At the back of the pallet magazine two level bars span 1,330 mm between the corner uprights' centres. When a fork-lift sets down a stack it may nudge one of them. I want a short upright at mid span that makes both share the push.

Measured from the floor, the lower bar's top is at 1,910 mm and the upper bar's underside at 2,340 mm. Both bars are 50 mm deep, front to back, and lie in one plane. Pallets stand in front, so nothing may project forward of the bars. Allow 1 kN, pushing backward, anywhere on the upright. The corner uprights are 50 × 150 mm box section. Indoors, dusty. Thirty a year.

The gap between the bars is 430 mm, so this is a plain sawn length that is welded between them. I choose the corner uprights' box section, 50 × 150 × 3 mm in S235. It is as deep as the bars, so front and back lie flush and no pallet can catch on an edge, and its offcuts can be used here.

The 150 mm side lies along the bars, which gives a long weld at each end. Strength is no concern: 1 kN at mid height gives 1,000 × 430 / 4 = 108 Nm, and over about 21,000 mm³ that is 5 MPa. Both ends are square cuts without holes. It is painted with the magazine.

The part in FreeCAD (millimetres):

```python
"""Magazine mullion. Its lower end is on z = 0, which is the lower bar's top, 1,910 mm above the floor; x runs front to back, y along the bars."""

import FreeCAD as App
import Part
from FreeCAD import Vector

UPRIGHT = {"type": "box", "w": 50, "h": 150, "wall": 3, "r": 6}
CROSSBAR = {"type": "box", "w": 50, "h": 100, "wall": 3, "r": 6}
UPRIGHT_TOP = 2440
CROSSBAR_MID_Z = 1860


def rounded_box(w, h, r, start, end):
    box = Part.makeBox(w, h, end - start, Vector(-w / 2, -h / 2, start))
    corners = [e for e in box.Edges if abs(e.CenterOfMass.z - (start + end) / 2) < 1e-6]
    return box.makeFillet(r, corners)


def bar(section, start, end=None):
    """A length of stock along z; one size alone is the length, centred on the origin."""
    start, end = (-start / 2, start / 2) if end is None else (start, end)
    w, h, wall, r = section["w"], section["h"], section["wall"], section["r"]
    outer = rounded_box(w, h, r, start, end)
    inner = rounded_box(w - 2 * wall, h - 2 * wall, r - wall, start, end)
    return outer.cut(inner)


piece = bar(UPRIGHT, 0, UPRIGHT_TOP - 1.5 * CROSSBAR["h"] - CROSSBAR_MID_Z)

result = piece
Part.show(result)
```
